Thin circuit boards sag when parts are pressed onto them. A table rises under the board, carrying a few movable props, and we need the upper piece of such a prop.

- It stands on a pot magnet, 20 mm across and 15 mm high, with an M6 thread 11 mm deep in its top.
- The board's underside must rest 53.5 mm above the table.
- Parts may already be soldered under the board, so the contact spot must be small and the prop slim near the top.
- Worst load: take the lift cylinder's full 400 N on one prop, leaving out the table's weight.
- Operators set the props by hand for each kind of board. Nothing may rust or flake onto the boards.
- 1,200 a year.

The magnet takes 15 mm of the 53.5, so the pin stands 38.5 mm above it. I turn it from bright 303 stainless bar: handled daily, it stays clean without a coating that could flake.

The shank is 8 mm, easy to grip. Over the last 8 mm it tapers to a flat 3 mm tip that fits between soldered parts. If one pin took all 400 N, the tip's 7.1 mm² would see 57 MPa, which this steel carries easily.

Below the shoulder is an M6 tail, 9 mm long in the 11 mm thread, so it never bottoms. A relief of 4.5 mm behind the thread lets the shoulder sit flat on the magnet. The shoulder therefore sets the height and takes the load, and the thread only holds the two together.

CAD program (CadQuery, mm):

```python
"""Backup pin. z = 0 is its shoulder, on top of the magnet and 15 mm above the table."""

import cadquery as cq

MAGNET = (20, 15)
PIN_H = 53.5


def turned(*corners):
    """Revolves a half section of (diameter, z) about the z axis."""
    section = cq.Workplane("XZ").polyline([(d / 2, z) for d, z in corners]).close()
    return section.revolve(360, (0, 0, 0), (0, 1, 0))


def threaded_tail(d, length, root):
    return (0, -length), (d - 2, -length), (d, 1 - length), (d, -2.5), (root, -2.5), (root, 0)


height = PIN_H - MAGNET[1]

result = turned(*threaded_tail(6, 9, 4.5), (8, 0), (8, height - 8), (3, height), (0, height))
```
